We need the piece that lets a pet robot's voice out at the back of its white PC-ABS ball, and that holds the speaker. 60,000 are made a year.

Distances are from the ball's centre along an axis that points rearwards and 10° down.
- The outside must follow the 58 mm radius ball.
- The ball has a stepped hole: 24.2 mm wide outside and 22.7 mm inside, with a ledge at 55.7 mm facing outwards. The piece goes in from outside and must not show a fixing.
- The speaker is 20 mm across, 4 mm thick and 3 g, with its front at 53.6 mm. A foam ring, 20 mm outside and 13.8 mm inside, is squeezed to 0.7 mm in front of it.
- Sound must not leak back round the speaker's edge.
- Claws and fingertips must not reach the cone.

The grille is PC-ABS like the shell, so that the colour matches and it can be welded in. It is injection moulded.

A flange 24 mm across rests on the ledge, and a neck about 22.3 mm wide passes through the hole. The neck is bored to 20.2 mm and centres the speaker. Glue between the speaker's rim and the neck holds it against the push of the foam. Its seat is at 54.3 mm, which leaves the foam ring its 0.7 mm and closes the path round the speaker's edge.

Sound leaves through 61 holes of 1 mm, one in the middle and four rings round it at a pitch of 1.9: 61 × 0.785 = 48 mm² of opening. At 1 mm they keep claws and fingertips off the cone. Behind them the wall is thinned to 1.4 mm, so the mould's pins and the sound paths are short.

A fifth ring of 30 holes would open over the foam. These are blind, so the pattern looks complete from outside and the seal stays whole.

The part in CadQuery (millimetres):

```python
"""Speaker grille."""

from math import radians, tan
import cadquery as cq

BALL_R = 58
DRAFT = 0.6
GRILLE_D = 24
GRILLE_NECK_D = 22.4
GRILLE_RINGS = 5
GRILLE_PITCH = 1.9
GRILLE_HOLE = 1
GRILLE_SEAT = 55.7
SPEAKER_D = 20
SPEAKER_AT = 53.6
GASKET_T = 0.7


def ball(r):
    """A ball about the origin, its poles on the X axis."""
    return cq.Workplane("XY").sphere(r).rotate((0, 0, 0), (0, 1, 0), 90)


seat = SPEAKER_AT + GASKET_T
tip = SPEAKER_AT - 2
tip_r = (GRILLE_NECK_D - 0.1) / 2
neck_r = tip_r + (GRILLE_SEAT - tip) * tan(radians(DRAFT))
speaker_r = (SPEAKER_D + 0.2) / 2

# flange and drafted neck, bored for the speaker, under the ball's surface
grille = (
    cq.Workplane("XZ")
    .polyline([
        (speaker_r, tip),
        (tip_r, tip),
        (neck_r, GRILLE_SEAT),
        (GRILLE_D / 2, GRILLE_SEAT),
        (GRILLE_D / 2, 60),
        (0, 60),
        (0, seat),
        (speaker_r, seat),
    ])
    .close()
    .revolve(360, (0, 0), (0, 1))
    .intersect(ball(BALL_R))
)

# domed pocket behind the holes
pocket = (
    cq.Workplane("XY", origin=(0, 0, 50))
    .circle((GRILLE_RINGS - 0.5) * GRILLE_PITCH)
    .extrude(10)
    .intersect(ball(BALL_R - 1.4))
)
grille = grille.cut(pocket)

holes = cq.Workplane("XY", origin=(0, 0, seat))
grille = grille.cut(holes.circle(GRILLE_HOLE / 2).extrude(5))
for ring in range(1, GRILLE_RINGS):
    grille = grille.cut(
        cq.Workplane("XY", origin=(0, 0, seat))
        .polarArray(ring * GRILLE_PITCH, 0, 360, 6 * ring)
        .circle(GRILLE_HOLE / 2)
        .extrude(5)
    )

# the outer ring is blind, over the gasket
grille = grille.cut(
    cq.Workplane("XY", origin=(0, 0, 56))
    .polarArray(GRILLE_RINGS * GRILLE_PITCH + 0.3, 0, 360, 6 * GRILLE_RINGS)
    .circle(GRILLE_HOLE / 2)
    .extrude(3)
)

result = grille
```
